Under a field rover hangs a small cradle for a 4.75 kg battery, and this is the crosspiece that the battery stands on. Two are used per rover, 217 mm apart, so ten a year.

Each spans between two upright flats, 75 mm wide and 5 thick, whose inner faces are 240 mm apart. Each flat has two countersunk holes for M6 x 16 screws, side by side at 50 mm, with their centres 16 mm above the flat's lower end. The battery rests on a foam pad, 160 x 240 mm and 20 thick, which is taped to the crosspieces and needs a broad, flat top.

Allow for jolts of 3 g. The place is open to spray and wet grass.

Jolts put 4.75 × 9.81 × 3 / 2 = 70 N on each bar, which is next to nothing. The end screws and the tape set the size instead.

Flat bar in 6061, 70 x 20 mm, has the right shape as bought. It is sawn to 240 mm and the ends are drilled and tapped in a jig. No face needs milling, and the aluminium stands the wet without a coating.

The 20 mm thickness leaves 7 mm of metal above and below each M6 thread. The screws pass 5 mm of upright and reach 11 mm into the bar, and the threads are 17 deep. The 70 mm width takes both screws at 50 mm, stays within the uprights and gives the tape its surface.

The part in OpenSCAD (millimetres):

```openscad
// Cradle bar, drawn on end: its length runs along z, its top faces +y, and the origin is its middle.

$fn = 96;

CELL = 40;
UNDER_X = 100;
UPRIGHT_SCREWS = 50;
CRADLE_BAR = [70, 20];
CRADLE_HALF = UNDER_X + CELL / 2;
SIDES = [-1, 1];
THREAD = 6;
PITCH = 1;
THREAD_DEPTH = 17;
eps = 0.01;

// A blind tapped hole that opens at z = 0 and runs up along z, with its pilot drill's tip.
module tapped(d, depth, pitch) {
    core = d - pitch;
    deep = depth + 3 * pitch;
    rotate_extrude()
        polygon([
            [0, -eps], [d / 2, -eps], [d / 2, depth],
            [core / 2, depth], [core / 2, deep],
            [0, deep + core / 2 * tan(20)]
        ]);
}

difference() {
    cube([CRADLE_BAR[0], CRADLE_BAR[1], 2 * CRADLE_HALF], center = true);
    for (turn = [0, 180], k = SIDES)
        rotate([turn, 0, 0])
            translate([k * UPRIGHT_SCREWS / 2, 0, -CRADLE_HALF])
                tapped(THREAD, THREAD_DEPTH, PITCH);
}
```
